- A nut that turns a screw's rotation into carriage travel on a small linear slide. It is the part that may wear, and it must be exchangeable with hand tools.
- Screw: stainless, Tr6 x 6 (P1.5), four starts, right hand, greased, 300 rpm.
- Carriage: 8.5 mm H7 bore on the screw's axis, through a block 31.5 mm long. The block's faces lie 8.5 mm above and 6 mm below the axis, and it is 29.5 mm wide. Two M2.5 threads sit at ±7.5 mm across, with countersunk heads of 4.7 mm.
- The block's end face is a stop: the nut must lie within it, in a recess cut to suit.
- Load: 39 N along the axis at a stall, 10.4 N in lifting; 0.06 N m of torque.
- Backlash when new: at most 0.05 mm.
- Volume: 5,000 a year plus spares.

Brass runs well on greased stainless steel and wears before the screw does. C360 also turns cleanly, so bore, body and thread are cut in one chucking and stay concentric.

The nut is 12 mm long, of which about 10 mm is full thread between the chamfered mouths. That is some 82 mm² of contact, so a stall presses it with 39 / 82 = 0.5 MPa and lifting with 0.13 MPa. The grooves are 0.04 mm wider than the screw's ridges, which is the whole backlash; 0.15 mm at the crests keeps the contact on the flanks.

The body is 8.45 mm in diameter and leaves a wall of just over 1 mm outside the thread. The flange has to reach both screws, so it is 22 mm across. A full round would break out of the carriage, hence two milled flats 10 mm apart. At 2.5 mm thick it takes the countersunk heads. The torque puts only 0.06 / 0.015 = 4 N on each screw.

CAD program (build123d, mm):

```python
"""Lead nut."""

from math import radians, tan
from build123d import *

M25_CLEAR = 2.9
CROSS_SINK_D = 5.6
LEAD_IN = 0.3  # chamfer of seats and spigots
NUT_BORE_D, NUT_PLAY = 8.5, 0.05
NUT_L = 12
FLANGE_D, FLANGE_FLATS, FLANGE_T, FLANGE_CORNER_R = 22, 10, 2.5, 1.6
NUT_SCREW_SPACING = 15
SCREW_D, PITCH, STARTS, FLANK = 6, 1.5, 4, 15
LEAD = PITCH * STARTS
CREST_GAP, BACKLASH = 0.15, 0.04
PITCH_D, NUT_MINOR_D = SCREW_D - PITCH / 2, SCREW_D - PITCH
NUT_MAJOR_D = SCREW_D + 2 * CREST_GAP
NUT_MOUTH_D = 6.5
NUT_HOLES = [(x * NUT_SCREW_SPACING / 2, 0) for x in (-1, 1)]
UP = (Align.CENTER, Align.CENTER, Align.MIN)


def facing_motor(z):
    """The plane at z that looks toward -z, the flange's end, where the motor lies; its axes are -x and y."""
    return Plane((0, 0, z), x_dir=(-1, 0, 0), z_dir=(0, 0, -1))


def turned(outline):
    """A solid of revolution about z, from (radius, z) corners."""
    with BuildPart() as body:
        with BuildSketch(Plane.XZ) as section:
            Polygon(*outline, align=None)
        revolve(section.sketch, Axis.Z)
    return body.part


def thread_groove(floor_d, open_d, width):
    """One turn of a trapezoidal groove that is width wide at the pitch diameter."""
    floor, mouth = (abs(d - PITCH_D) / 2 * tan(radians(FLANK)) for d in (floor_d, open_d))
    with BuildPart() as groove:
        with BuildLine() as path:
            Helix(LEAD, LEAD, PITCH_D / 2)
        with BuildSketch(Plane.XZ) as section:
            Polygon((floor_d / 2, floor - width / 2), (open_d / 2, -mouth - width / 2),
                    (open_d / 2, mouth + width / 2), (floor_d / 2, width / 2 - floor), align=None)
        sweep(section.sketch, path.line, is_frenet=True)
    return groove.part


def flange_outline(play=0):
    with BuildSketch() as outline:
        Circle((FLANGE_D + play) / 2)
        Rectangle(FLANGE_D + 1, FLANGE_FLATS + play, mode=Mode.INTERSECT)
        fillet(outline.vertices(), FLANGE_CORNER_R + play / 2)
    return outline.sketch


groove = thread_groove(NUT_MAJOR_D, NUT_MINOR_D - 0.2, PITCH / 2 + BACKLASH)
with BuildPart() as nut:
    extrude(flange_outline(), FLANGE_T)
    Cylinder((NUT_BORE_D - NUT_PLAY) / 2, NUT_L, align=UP)
    chamfer(nut.edges().sort_by(Axis.Z)[-1], LEAD_IN)
    with Locations(facing_motor(0)):
        with Locations(*NUT_HOLES):
            CounterSinkHole(M25_CLEAR / 2, CROSS_SINK_D / 2, FLANGE_T, 90)
    mouth, bore = NUT_MOUTH_D / 2, NUT_MINOR_D / 2
    add(turned([(0, 0), (mouth, 0), (bore, mouth - bore), (bore, NUT_L - (mouth - bore)), (mouth, NUT_L), (0, NUT_L)]), mode=Mode.SUBTRACT)
    with Locations(*[(0, 0, k * PITCH) for k in range(-STARTS, round(NUT_L / PITCH) + 1)]):
        add(groove, mode=Mode.SUBTRACT)

result = nut.part
```
